This is the right wall of a bench machine's base, and it also carries a bridge column on its outside. Lengths run back from the base's front plane, heights up from the bench. Two cross bars end 12 mm inside the column's face, with M6 threads at 10 and 474 mm, 125 and 147 mm high, and 5 mm pin holes at 18 and 466 mm, 136 mm high. The column stands from 370 to 470 mm and takes M6 screws at 415 and 456 mm, 42 and 134 mm high, with pin holes midway between each pair. A floor tray screws on from below at 23 mm height, with M4 screws at 30, 240 and 435 mm, and a rear panel at 484 mm, with M4 screws 40 and 136 mm high; all of these lie 6 mm inside the column's face. An earth tag is screwed to bare metal on the inside, M4, at 395 mm, 140 mm high. A 4 mm deck lies with its top at 160 mm. The front panel's hood, which this wall must close, reaches 55 mm forward between 81 and 160 mm height, its top corner cut 40 mm at 45 degrees; below the hood the panel stands 20 mm forward. Its sheet ends 0.5 mm short of the cross bars' ends. A crash pushes the column outward with 330 N at 480 mm height. Yearly need: 400.

Every joint lies in one of two height bands, so the section can be thick there and thin between. I extrude it in 6063, 140 mm high, with 12 mm bands at top and bottom and a 6 mm web. A rebate 3 mm deep along the top inner edge carries the deck.

The crash load tips the column about its lower screws: 330 x 438 / 92 = 1.6 kN, or 0.8 kN for each upper screw. The 12 mm band gives those M6 screws ample thread. It also takes M4 threads in its lower and rear edges, for the tray and the rear panel.

The mill cuts the outline 540 mm long, with the nose 1 mm proud of the front panel so that the sheet's edge is hidden. The extruded section alone doesn't close the hood: beside the 6 mm web a gap of 6.5 mm stays open along the sheet's edge, and the rebate leaves one of 3.5 mm at the top. So a 6 mm aluminium plate, its upper and lower edges bevelled at 45 degrees, fills the hollow from the nose's edge back to the front plane, and a 3 x 7 mm strip fills the rebate there. Both are cut to the outline and glued in after anodising, and only the sheet's own 0.5 mm stays open. The inner corner under the nose has a 7 mm radius for the cutter. Screws into the cross bars are counterbored 6.5 mm, because the column's rear edge overlaps the rear pair and must lie flat. Pins are pressed into reamed holes.

The part in FreeCAD (millimetres):

```python
"""Right side member."""

import math

import FreeCAD as App
import Part
from FreeCAD import Vector

PITCH = {3: 0.5, 4: 0.7, 5: 0.8, 6: 1}  # ISO 261 coarse threads
CLEAR = {3: 3.4, 4: 4.5, 5: 5.5, 6: 6.6}  # ISO 273 clearance holes
SPOT = {3: 6.5, 4: 8, 5: 10, 6: 11}  # counterbores for cap screws
FRAME_PIN = (5, 16, 6)
PRESS = -0.02
LEAD_IN = 0.4
FOOT_H = 20
TRAY_T = 3
DECK_T = 4
FLOOR_Z = FOOT_H + TRAY_T
DECK_Z = 160
BASE_HALF, BASE_REAR = 220, 484
SIDE_T, SIDE_TOP = 12, 163
SIDE_WEB, SIDE_BANDS = 6, (58, 114)  # thin web between two thick bands
REBATE = 3
NOSE_TOP, NOSE_FRONT, NOSE_UNDER, NOSE_BACK = -15, -55, 81, -20
NOSE_KNEE = DECK_Z - (NOSE_TOP - NOSE_FRONT)
CROSS_TOP = DECK_Z - DECK_T
CROSS_SCREW_Y, CROSS_SCREW_Z, CROSS_PIN_Y = 10, (125, 147), 18  # screws and pins in the cross bars' ends; y from each bar's outer face
SIDE_EARTH = (395, 140)
TRAY_SCREWS = [(s * (BASE_HALF - SIDE_T / 2), y) for s in (-1, 1) for y in (30, 240, 435)]
REAR_SCREWS = [(s * (BASE_HALF - SIDE_T / 2), z) for s in (-1, 1) for z in (40, 136)]
COLUMN_SCREW_Y, COLUMN_SCREW_Z = (415, 456), (42, 134)
PX = Vector(1, 0, 0)
PY = Vector(0, 1, 0)
NZ = Vector(0, 0, -1)


def drilled(shape, points, out, d, depth):
    return shape.cut([Part.makeCylinder(d / 2, depth, Vector(*p), out * -1) for p in points])


def tapped(shape, points, out, m, depth):
    """A blind thread, drilled three pitches deeper."""
    shape = drilled(shape, points, out, m - PITCH[m], depth + 3 * PITCH[m])
    return drilled(shape, points, out, m, depth)


def counterbored(shape, points, out, m, depth, sink):
    shape = drilled(shape, points, out, CLEAR[m], depth)
    return drilled(shape, points, out, SPOT[m], sink)


def dowel_seats(shape, points, out, pin, fit, through):
    """Reamed, with a lead-in."""
    d = pin[0] + fit
    shape = drilled(shape, points, out, d, through)
    return shape.cut([Part.makeCone(d / 2 + LEAD_IN, d / 2, LEAD_IN, Vector(*p), out * -1) for p in points])


def side_section():
    """x from the outer face inward, and z."""
    low, high = SIDE_BANDS
    step = SIDE_T - SIDE_WEB
    points = [
        (0, FLOOR_Z),
        (0, SIDE_TOP),
        (REBATE - SIDE_T, SIDE_TOP),
        (REBATE - SIDE_T, CROSS_TOP),
        (-SIDE_T, CROSS_TOP),
        (-SIDE_T, high),
        (-SIDE_WEB, high - step),
        (-SIDE_WEB, low + step),
        (-SIDE_T, low),
        (-SIDE_T, FLOOR_Z),
    ]
    return Part.Face(Part.makePolygon([Vector(x, BASE_REAR, z) for x, z in points + points[:1]]))


SIDE_OUTLINE = [(BASE_REAR, FLOOR_Z), (BASE_REAR, SIDE_TOP), (NOSE_TOP + 1.5, SIDE_TOP), (NOSE_FRONT - 1, NOSE_KNEE + 0.5), (NOSE_FRONT - 1, NOSE_UNDER - 1), (NOSE_BACK - 1, NOSE_UNDER - 1), (NOSE_BACK - 1, FLOOR_Z)]
SIDE_NOOK = 7  # radius under the nose
CROSS_Y = (CROSS_SCREW_Y, BASE_REAR - CROSS_SCREW_Y)
CROSS_PINS = [(y, sum(CROSS_SCREW_Z) / 2) for y in (CROSS_PIN_Y, BASE_REAR - CROSS_PIN_Y)]
COLUMN_PINS = [(sum(COLUMN_SCREW_Y) / 2, z) for z in COLUMN_SCREW_Z]


def side_outline():
    y, z = SIDE_OUTLINE[5]
    r = SIDE_NOOK
    start, end = Vector(0, y, z - r), Vector(0, y - r, z)
    middle = Vector(0, y - r + r * math.sqrt(0.5), z - r + r * math.sqrt(0.5))
    corners = [Vector(0, *p) for p in SIDE_OUTLINE[6:] + SIDE_OUTLINE[:5]]
    lines = Part.makePolygon([start] + corners + [end])
    nook = Part.Arc(end, middle, start).toShape()
    return Part.Face(Part.Wire(lines.Edges + [nook]))


def make_right_side():
    side = side_section().extrude(Vector(0, NOSE_FRONT - 1 - BASE_REAR, 0))
    # a plate and a strip, glued in, fill the hollow and the rebate back to the front plane
    filling = Part.makeBox(SIDE_T, 1 - NOSE_FRONT, SIDE_TOP - FLOOR_Z, Vector(-SIDE_T, NOSE_FRONT - 1, FLOOR_Z))
    side = side.fuse(filling).removeSplitter()
    side = side.common(side_outline().extrude(Vector(-SIDE_T, 0, 0))).removeSplitter()
    side = counterbored(side, [(0, y, z) for y in CROSS_Y for z in CROSS_SCREW_Z], PX, 6, SIDE_T, 6.5)
    side = drilled(side, [(0, y, z) for y in COLUMN_SCREW_Y for z in COLUMN_SCREW_Z], PX, 6, SIDE_T)
    side = dowel_seats(side, [(0, *p) for p in CROSS_PINS + COLUMN_PINS], PX, FRAME_PIN, PRESS, SIDE_T)
    side = drilled(side, [(0, *SIDE_EARTH)], PX, 4, SIDE_T)
    side = tapped(side, [(x - BASE_HALF, y, FLOOR_Z) for x, y in TRAY_SCREWS if x > 0], NZ, 4, 9.5)
    side = tapped(side, [(x - BASE_HALF, BASE_REAR, z) for x, z in REAR_SCREWS if x > 0], PY, 4, 10)
    return side.removeSplitter()


result = make_right_side()
Part.show(result)
```
